The door of a small switch cabinet is a flat steel sheet, 1.9 mm thick, held by a screw at each corner. Between the screws it would bow and leave a gap for dust. Each of its four edges gets a part on the inside that stiffens it and covers the seam.

- The cabinet's opening is 493 × 505 mm inside its walls.
- A block 25.4 mm square sits in each corner of the opening, directly behind the door, so the free lengths are 442 and 454 mm.
- The door is put on by hand and must drop in without catching on the walls.
- The part is joined to the door before painting. No mark may show outside.
- Wires and switchgear keep 25 mm clear behind the door's edge.
- 160 a year.

Stiffness comes from metal that stands off the sheet, so the lip is an angle. One leg lies on the door and the other reaches 12 mm into the cabinet, just inside the wall. That second leg stops the edge bowing, and dust has to turn a corner to get past it.

I fold it from 1.21 mm DC01, the door's own steel, so that it can be spot welded and painted with it. Thin sheet also keeps the weld small. An ordinary electrode tip would still dent the door's face, so the electrode on the outside must be broad and flat; then the outside stays clean. The leg on the door is 19.6 mm wide, bend included, which gives the electrodes room.

All four edges take the same piece. At 410 mm it fits the shorter free length of 442 mm with 16 mm to spare at each end, so there is one blank and one bend, and nothing to mix up. Set 1 mm inside the walls, it lets the door drop in easily.

The part in CadQuery (millimetres):

```python
"""Door lip. Stiffens an edge of the door and laps the seam from inside"""

import cadquery as cq

THIN = 1.21
LIP_L = 410
LIP_LAP = 19
LIP_H = 12

lip = (
    cq.Workplane("XZ")
    .polyline([
        (-LIP_LAP, 0),
        (THIN / 2, 0),
        (THIN / 2, -LIP_H),
        (-THIN / 2, -LIP_H),
        (-THIN / 2, -THIN),
        (-LIP_LAP, -THIN),
    ])
    .close()
    .extrude(LIP_L / 2, both=True)
)

# Bend: inside radius THIN, outside radius 2 * THIN
lip = lip.edges(cq.selectors.NearestToPointSelector((-THIN / 2, 0, -THIN))).fillet(THIN)
lip = lip.edges(cq.selectors.NearestToPointSelector((THIN / 2, 0, 0))).fillet(2 * THIN)

result = lip
```
